Four of these beams join the uprights of a narrow cabinet bay, at top and bottom, front and rear, across a clear width of 260 mm; heights below run inward from the frame's outer end, depths back from its front face. A door or rear panel presses its gasket on a band 22 to 42 mm high that must stand 10 mm proud of the front face, a floor sheet whose edge lies 61 mm deep needs a support at a height of 1.5 mm, and an earth strap needs an M6 thread 50 mm high and 50 mm beside the middle. Cables are tied along the beam, a crane lifts the cabinet by its outer corners, and the hall has dust and oil mist; we need 1200 a year and have no dedicated press or rolling tools.

One beam has to offer a sealing rim, a floor support and a place for cables, without special tools. I punch it from 1.5 mm DC01, fold it six times and powder coat it with the welded frame.

- **Rim:** 20 mm wide and 10 mm proud, folded from the same sheet, so the gasket needs no added strip.
- **Ledge:** the outer flange runs on to a depth of 75 mm over the middle 172 mm. The floor sheet reaches 14 mm over it.
- **Inner step:** one face, 35 mm deep, takes screws at 25 mm pitch. The flange beside it has ten slots of 12.5 x 10 mm for cable ties.
- **Earth threads:** 1.5 mm of sheet would hold only one and a half turns of M6. Two collars extruded to 3 mm hold three. Powder would insulate the strap, so before coating I plug both threads and mask a disc 12 mm across round each, on the front of the step where the lug lies.

The beam is symmetrical about its middle, so one piece, turned over, serves all four places.

The part in build123d (millimetres):

```python
"""Infeed cross member."""

import math
from build123d import *

BAY_WIDTH = 350
INSET = 3  # of a frame from the edge of its bay
SHEET = 1.5
BEND_R = {1: 1, SHEET: 2, 2: 2, 3: 3, 4: 4, 5: 5}  # inside radius for each thickness
PITCH = 25  # of the frame holes
FRAME_SLOT = (10, 12.5)
LAND, RIM_H, POST_W, POST_D = 22, 10, 42, 60  # section: hinge land, sealing rim, width, depth; folded, not rolled
RIM_MID = (LAND + POST_W) / 2
STEP_Y, STEP_H = 35, 60  # inner step of the cross members
STEP_ROW = 50
POST_ROWS = (20, 45)
LEDGE = 85
MEMBER_ROWS = (24, 49)
REAR_EDGE_SCREWS = (-190, 190)
PILOT = 4.2
SMALL_PILOT = 3.2
STRAP_X, BAY_STRAP_X, REAR_STRAP_Z, SIDE_STRAP_Y, ROOF_STRAP_Y = 500, 50, 500, 100, 150  # earth lugs, from the middle of their members
EARTH_THREAD = 3  # sheet and extruded collar hold three turns of an earthing screw M6
EARTH_POINTS = {"Rear upright": [(POST_ROWS[1], s * REAR_STRAP_Z) for s in (-1, 1)],
                "Cross member": [(s * STRAP_X, STEP_ROW) for s in (-1, 1)], "Infeed cross member": [(s * BAY_STRAP_X, STEP_ROW) for s in (-1, 1)],
                "Depth member": [(MEMBER_ROWS[0], s * SIDE_STRAP_Y) for s in (-1, 1)] + [(MEMBER_ROWS[1], k * ROOF_STRAP_Y) for k in (-1, 0, 1)]}
BLOCK_SCREW = 21
BLOCK_Y = 22
CUT = Mode.SUBTRACT
PLANES = {"X": Plane.YZ, "Y": Plane.XZ, "Z": Plane.XY}
X, Y, Z = Vector(1, 0, 0), Vector(0, 1, 0), Vector(0, 0, 1)
AXES = {"X": X, "Y": Y, "Z": Z}


def rounds(points, d):
    with BuildSketch() as sketch:
        with Locations(*points):
            Circle(d / 2)
    return sketch.sketch


def oblongs(points, w, h, r=0):
    with BuildSketch() as sketch:
        with Locations(*points):
            RectangleRounded(w, h, r) if r else Rectangle(w, h)
    return sketch.sketch


def folded(points, t):
    """Section of sheet t thick that lies left of the line through the points."""
    spots = [Vector(*p) for p in points]
    ways = [(b - a).normalized() for a, b in zip(spots, spots[1:])]
    with BuildSketch() as sketch:
        with BuildLine():
            for side in (0, t):
                last = spots[0] + Z.cross(ways[0]) * side
                for corner, a, b in zip(spots[1:], ways, ways[1:]):
                    hand = math.copysign(1, a.cross(b).Z)
                    radius = BEND_R[t] + (t if hand > 0 else 0)
                    centre = corner - a * radius * math.tan(math.radians(a.get_angle(b)) / 2) + Z.cross(a) * hand * radius
                    arc = [centre - Z.cross(way) * hand * (radius - hand * side) for way in (a, (a + b).normalized(), b)]
                    Line(last, arc[0])
                    ThreePointArc(*arc)
                    last = arc[2]
                Line(last, spots[-1] + Z.cross(ways[-1]) * side)
            for end in (0, -1):
                Line(spots[end], spots[end] + Z.cross(ways[end]) * t)
        make_face()
    return sketch.sketch


def row(reach, pitch=PITCH, between=False):
    """Places at even pitch within reach of the middle: through it, or halfway between those."""
    count = int(reach // pitch) + 1
    return [at for k in range(-count, count + 1) if abs(at := (k + 0.5 * between) * pitch) <= reach]


def prism(axis, sketch, start, end, mode=Mode.ADD):
    """Extrudes a sketch along an axis. It lies on the other two: X: y, z; Y: x, z; Z: x, y."""
    return extrude((Pos(AXES[axis] * start) * PLANES[axis].location * sketch).faces(), end - start, AXES[axis], mode=mode)


def pierce(*patterns):
    """Punches several patterns at once, each an axis, a sketch, a start and an end."""
    add([punch for pattern in patterns for punch in prism(*pattern, Mode.PRIVATE).solids()], mode=CUT)


def holes(axis, points, d, start, end):
    prism(axis, rounds(points, d), start, end, CUT)


def earth_collars(axis, piece, face, hand):
    """Holes that are extruded away from a face and tapped M6."""
    span = sorted((face, face + hand * EARTH_THREAD))
    prism(axis, rounds(EARTH_POINTS[piece], 6 + SHEET), *span)
    holes(axis, EARTH_POINTS[piece], 6, *span)


def block(x0, x1, y0, y1, z0, z1, mode=Mode.ADD):
    with Locations(((x0 + x1) / 2, (y0 + y1) / 2, (z0 + z1) / 2)):
        Box(abs(x1 - x0), abs(y1 - y0), abs(z1 - z0), mode=mode)


RIM_SECTION = [(0, POST_D), (0, 0), (LAND, 0), (LAND, -RIM_H), (POST_W, -RIM_H)]


def half(width):
    return width / 2 - INSET


width = BAY_WIDTH
piece = "Infeed cross member"

reach, ledge = half(width) - POST_W, half(width) - LEDGE - 1
section = RIM_SECTION + [(POST_W, STEP_Y), (STEP_H, STEP_Y), (STEP_H, POST_D)]
with BuildPart() as part:
    prism("X", folded([(y, z) for z, y in reversed(section)], SHEET), -reach, reach)
    block(-ledge, ledge, POST_D, POST_D + 15, 0, SHEET)  # ledge under the floor
    if piece == "Cross member":  # holes of a wider beam, not in this one
        holes("Z", [(k * 2 * BLOCK_SCREW, BLOCK_Y) for k in (-1, 0, 1)], SMALL_PILOT, POST_W - SHEET, POST_W)
    if piece == "Rear cross member":
        holes("Y", [(x, RIM_MID) for x in REAR_EDGE_SCREWS], PILOT, -RIM_H, 0)
    else:
        earth_collars("Y", piece, STEP_Y, 1)
    pierce(("Z", oblongs([(x, STEP_ROW) for x in row(reach - 15, between=True)], *FRAME_SLOT[::-1]), STEP_H - SHEET, STEP_H),
           ("Y", rounds([(x, STEP_ROW) for x in row(reach - 15)], PILOT), STEP_Y, STEP_Y + SHEET))

result = part.part
```
